A router's control board lies in a bay between two beams, open at the back. It needs a lid that keeps chips and fingers out and comes off quickly.

Datum: the board's middle; u along the beams, v across, w outward from the beams' back faces.

- Bay: 43 mm wide. The board's upper face is at w = −13.9.
- M3 threads lie under holes in the board at (−5.5, −16.5) and (5.5, 16.5), and start 1.6 mm below its face.
- Two screw heads, 1.65 mm high, hold the board at (−22.5, −2.5) and (38, 6).
- Plugs and leads stand up to 15.5 mm above the board. The leads enter at both ends of the bay.
- A frame on the beams surrounds the opening, with a window 79.7 mm long centred at u = 1.1. Another board may lie on it at w = 5.
- Air up to 40 °C; 100 a year.

The lid may not rise above w = 5, yet the leads need 15.5 mm over the board. A 1.4 mm roof with its top at w = 5 leaves 17.5 mm, so both fit.

It is 79.1 mm long and 42.4 mm wide, 0.3 mm clear of the window's ends and of the bay's sides. Walls 1 mm thick run along the two long sides and end 0.3 mm above the board. They cover the slots in the beams' inner faces, along which chips would get in.

With open ends, the lid would leave a hole 43 mm wide and 13.9 mm high under the frame at each end, which lets in chips and a 12 mm finger. Full end walls would strike the plugs and terminals. So a wall 22.4 mm wide hangs from the roof at each end and stops 10.5 mm above the board, 0.7 mm over the plugs. The leads pass through the 9 mm left on either side of it. Where such a gap meets the 10.5 mm under the wall, the largest round thing that fits is 11.5 mm thick, so the finger stays out.

Brushes stop the chips. Behind each end wall, a self-adhesive nylon brush strip 40 mm long, 7 mm wide and 18 mm high is stuck under the roof. Its bristles reach the board and close round the leads, plugs and terminals; only fine dust gets through. The leads leave 2 mm under the roof, so the strip's back may be 1.5 mm thick at most. One strip is cut in two to pass the post at (38, 6). The brushes come off with the lid, aren't in the model, and need a line in the parts list.

The lid can't reach the 4.5 mm gap under the board, where chips also get in. The designer of the plate below is asked for two strips of flame-retardant closed-cell foam, 43 mm long, 4 mm wide and 5 mm thick, stuck across the plate from u = −40.5 to −36.5 and from 41 to 45. Without them the gap stays open.

Two hollow posts, 18.9 mm long, reach down to the board. Long M3 screws pass through them and the board into the threads below, so the same two screws hold the lid and help to hold the board. Two thinner posts end 1.65 mm higher, on the heads of the board's own screws, and prop the roof when a hand presses on it.

PETG is printed on the roof's outer face, so the posts and walls need no supports. A brim holds the thin plate flat while it prints.

The model, in CadQuery:

```python
"""Controller hood. Lies flush in the board frame's window, with z = 0 on the crossbeams' backs. Two screws free it from behind."""

import cadquery as cq

M3_CLEAR = 3.4
M3_SINK = 6.8
PRINT_PLAY = 0.3
CELL = 20  # side of one cell of the extrusions
BEAM_X = (-16, 47)
BOARD_T = 1.6
FRAME_Z = 299.6
FRAME_HOLES = (62, 82.5)
FRAME_H = 5
FRAME_BAR = 2.8
CONTROL_Z = 298.5
CONTROL_GAP = 4.5
CONTROL_SCREWS = [(-22.5, -2.5), (38, 6)]
HOOD_SCREWS = [(-5.5, -16.5), (5.5, 16.5)]
HOOD_T, HOOD_RIM_T, HOOD_POST_D, BUTTON_HEAD_H = 1.4, 1, (6.4, 5), 1.65
END_WALL_W, END_GAP = 22.4, 10.5  # room for leads beside and plugs below, but not for a 12 mm finger
BEAM_SPAN = BEAM_X[1] - BEAM_X[0]

length, width = FRAME_HOLES[1] - FRAME_BAR - 2 * PRINT_PLAY, BEAM_SPAN - CELL - 2 * PRINT_PLAY
post_l = FRAME_H + CELL - CONTROL_GAP - BOARD_T

# roof, and side walls that cover the slots in the beams
inside = (
    cq.Workplane("XY", origin=(FRAME_Z - CONTROL_Z, 0, FRAME_H - HOOD_T))
    .rect(length, width - 2 * HOOD_RIM_T)
    .extrude(-post_l)
)
hood = (
    cq.Workplane("XY", origin=(0, 0, FRAME_H))
    .pushPoints([(FRAME_Z - CONTROL_Z, 0)])
    .rect(length, width)
    .extrude(-(post_l - PRINT_PLAY))
    .cut(inside)
)
# end walls; a brush strip is stuck behind each
hood = (
    hood.pushPoints([(FRAME_Z - CONTROL_Z + s * (length - HOOD_RIM_T) / 2, 0) for s in (-1, 1)])
    .rect(HOOD_RIM_T, END_WALL_W)
    .extrude(-(post_l - END_GAP))
)
hood = (
    hood.pushPoints(HOOD_SCREWS)
    .circle(HOOD_POST_D[0] / 2)
    .extrude(-post_l)
    .pushPoints(HOOD_SCREWS)
    .cskHole(M3_CLEAR, M3_SINK, 90)
)
hood = (
    hood.pushPoints(CONTROL_SCREWS)
    .circle(HOOD_POST_D[1] / 2)
    .extrude(-(post_l - BUTTON_HEAD_H))
)

result = hood
```
